Left post of a folding cart handle, 200 a year. Heights are from the socket's floor, depths from the foot's centre.

- Socket: 32 wide, web 15.2 ahead, skirt 16 behind.
- Grip: 32 round, 872 up, 54 back.
- Welded to the inner side: a 30 square crossbar at 167, and a control box from 505 to 659, where the post must be straight.
- Pivot: an 8 mm sleeve across the foot, 92 up. The handle lifts 73, then folds forward.
- A solid steel insert, 25 wide and 26.3 deep, fills the foot to 155; its 4 mm head stays below your part.
- An M6 screw from the rear, 16 up, clamps the insert; its head is 10.5 across.
- Folded, a 6 mm tooth enters the front, 35 up.
- Cable fittings, inner side: a 20 hole at 167, 16 holes at 542 and 572.

The post takes 150 N at the grip, forward or back.

A 30 x 30 x 1.5 tube of S235 leaves 1 mm on each side in the socket. At the crossbar's cable hole, 150 × 705 = 106,000 N mm on about 1,400 mm³ gives 76 MPa.

One bend of 18 degrees, with its corner at 707, reaches the grip. At R200 it begins about 675 up, just above the box. The top is coped to the grip.

Lift and fold need a slot through both side walls: 8.4 wide for the sleeve, its end centres at 19 and 92. As drawn, the slot runs on to 138, 46 more than they need. It parts the front wall from the rear, so the insert must carry the bending and be fast to both. Plug welds do that through 12 mm holes: at 60, 107 and 142 in front, at 40 and 64 behind. Ground flush, they still slide into the socket.

The screw's hole is 12 behind, so its head passes the thin wall and bears on the insert, and 7 in front. A 10 hole takes the tooth. A 3 mm hole vents the foot. The cable holes open inward.

CAD program (build123d, mm):

```python
"""Left upright. z = 0 lies 143 below the socket's floor (FOOT_Z); x = y = 0 is the foot's centre, +y forward, +x inward."""

import math
from build123d import *

LENGTH = 770
SKIN = 2
INSIDE_END = LENGTH / 2 - SKIN
TUBE_R = 3
POST = 30
POST_WALL = 1.5
REAR_PLAY = 1
POST_Y = -INSIDE_END + REAR_PLAY + POST / 2
FOOT_Z, KNEE_Z, KNEE_R, LEAN = 143, 850, 200, 18
GRIP_Z = 1015
GRIP_D = 32
COPE = 9
GRIP_Y = POST_Y - (GRIP_Z - KNEE_Z) * math.tan(math.radians(LEAN))
BAR_Z = 310
PIVOT_Z = 235
PIVOT_SLEEVE = 8
LOCK_Z = 159
LOCK_HOLE = 7
LOCK_ACCESS = 12
FOLD_SLOT, LIFT = PIVOT_SLEEVE + 0.4, 73
FOLD_SLOT_ZS = (PIVOT_Z - LIFT, 281)
FOOT_VENT, FOOT_VENT_AT = 3, (9, 258)
CATCH_HOLE = 10
CATCH_Z = FOLD_SLOT_ZS[0] + 16
INSERT_HEAD = 4
TUBE_Z = FOOT_Z + INSERT_HEAD
PLUG_WELD, PLUG_WELD_ZS = 12, (203, 250, 285)  # in the tube's front wall, ground flush
REAR_WELD_ZS = (183, 207)  # plug welds in its rear wall, inside the socket, ground flush
GROMMET_HOLE = 16
BAR_WAY = 20
BOX_WAY_Z = 685
CABLE_WAYS = {BOX_WAY_Z: GROMMET_HOLE, BAR_Z: BAR_WAY}
GRIP_FEED_Z = 715  # the grip's lead leaves the box by a way of its own in the left upright


def tube_section(plane, size, wall):
    with BuildSketch(plane) as section:
        RectangleRounded(size, size, TUBE_R)
        RectangleRounded(size - 2 * wall, size - 2 * wall, TUBE_R - wall, mode=Mode.SUBTRACT)
    return section.sketch


UPRIGHT_TOP = (GRIP_Z - KNEE_Z) / math.cos(math.radians(LEAN)) - COPE  # from the knee to the coped end
FRONT_HOLES = {LOCK_Z: LOCK_HOLE, CATCH_Z: CATCH_HOLE, **dict.fromkeys(PLUG_WELD_ZS, PLUG_WELD)}
REAR_HOLES = {LOCK_Z: LOCK_ACCESS, **dict.fromkeys(REAR_WELD_ZS, PLUG_WELD)}  # the lock screw's head passes the wall, and bears on the insert


def make_right_upright():
    top = (-UPRIGHT_TOP * math.sin(math.radians(LEAN)), KNEE_Z + UPRIGHT_TOP * math.cos(math.radians(LEAN)))
    with BuildPart() as upright:
        with BuildLine(Plane.YZ) as path:
            FilletPolyline((0, TUBE_Z), (0, KNEE_Z), top, radius=KNEE_R)
        sweep(tube_section(Plane.XY.offset(TUBE_Z), POST, POST_WALL), path=path.line)
        with BuildSketch(Plane.YZ):
            with Locations((GRIP_Y - POST_Y, GRIP_Z)):
                Circle(GRIP_D / 2)
            SlotCenterPoint((0, sum(FOLD_SLOT_ZS) / 2), (0, FOLD_SLOT_ZS[1]), FOLD_SLOT)
        extrude(amount=POST, both=True, mode=Mode.SUBTRACT)
        with BuildSketch(Plane.YZ):
            for z, d in CABLE_WAYS.items():
                with Locations((0, z)):
                    Circle(d / 2)
        extrude(amount=-POST, mode=Mode.SUBTRACT)
        with BuildSketch(Plane.YZ):
            with Locations(FOOT_VENT_AT):
                Circle(FOOT_VENT / 2)
        extrude(amount=POST, mode=Mode.SUBTRACT)
        with BuildSketch(Plane.XZ):
            for z, d in FRONT_HOLES.items():
                with Locations((0, z)):
                    Circle(d / 2)
        extrude(amount=-POST, mode=Mode.SUBTRACT)
        with BuildSketch(Plane.XZ):
            for z, d in REAR_HOLES.items():
                with Locations((0, z)):
                    Circle(d / 2)
        extrude(amount=POST, mode=Mode.SUBTRACT)
    return upright.part


with BuildPart() as upright:
    add(make_right_upright())
    mirror(about=Plane.YZ, mode=Mode.REPLACE)
    with BuildSketch(Plane.YZ):
        with Locations((0, GRIP_FEED_Z)):
            Circle(GROMMET_HOLE / 2)
    extrude(amount=POST, mode=Mode.SUBTRACT)

result = upright.part
```
